Each pawl in a hand winch has two stacks of plates, one for each toothed wheel. A bar must join the stacks so that they swing as one. There are two pawls in a winch: 120,000 bars a year, one design for both.

- The stacks are 6 mm thick each and stand 26.5 mm apart, measured between their inner faces.
- The plates have 5.2 mm holes for the bar, in line. Each plate also turns on a pivot tube 22.8 mm away.
- The plates must stay tight together and square to the bar for life.
- In one pawl, a spring leg of 1.6 mm wire lies on the bar between the stacks, and an eye of 2 mm wire turns round it.
- The whole must pass between fork legs 42.5 mm apart.
- No welding is available. Rain and mud.

The bar has to space the stacks and clamp them without welding, so it is a shouldered post staked at both ends. That calls for ductile steel: C10C, cold formed and left soft, with yellow zinc.

The middle is 7 mm in diameter and 26.5 mm long. Its shoulders set the gap between the stacks and overlap the plates' holes by 0.9 mm all round. It is also a plain round seat for the spring leg and the wire eye.

A 5 mm shank is extruded at each end and passes through three plates. The end is then staked to a head 7.5 mm across and 1.5 mm high, which draws the plates against the shoulder. Overall the bar is 41.5 mm long, so it clears the fork legs by 0.5 mm a side. Both ends are alike, so it can't be fitted the wrong way round.

CAD program (OpenSCAD, mm):

```openscad
// Cross bar.

$fn = 96;

plate_t = 2;
plates = 3;
drum_w = 26.5;
wheel_t = plates * plate_t;
bar_d = 7;
bar_shank = 5;
bar_head = [7.5, 1.5];  // diameter, thickness

end = drum_w / 2 + wheel_t;

// A round piece from steps [diameter, from z, to z].
module turned(steps) {
    rotate_extrude()
        for (s = steps)
            translate([0, s[1]])
                square([s[0] / 2, s[2] - s[1]]);
}

turned([
    [bar_d, -drum_w / 2, drum_w / 2],
    [bar_shank, -end, end],
    [bar_head[0], end, end + bar_head[1]],
    [bar_head[0], -end - bar_head[1], -end],
]);
```
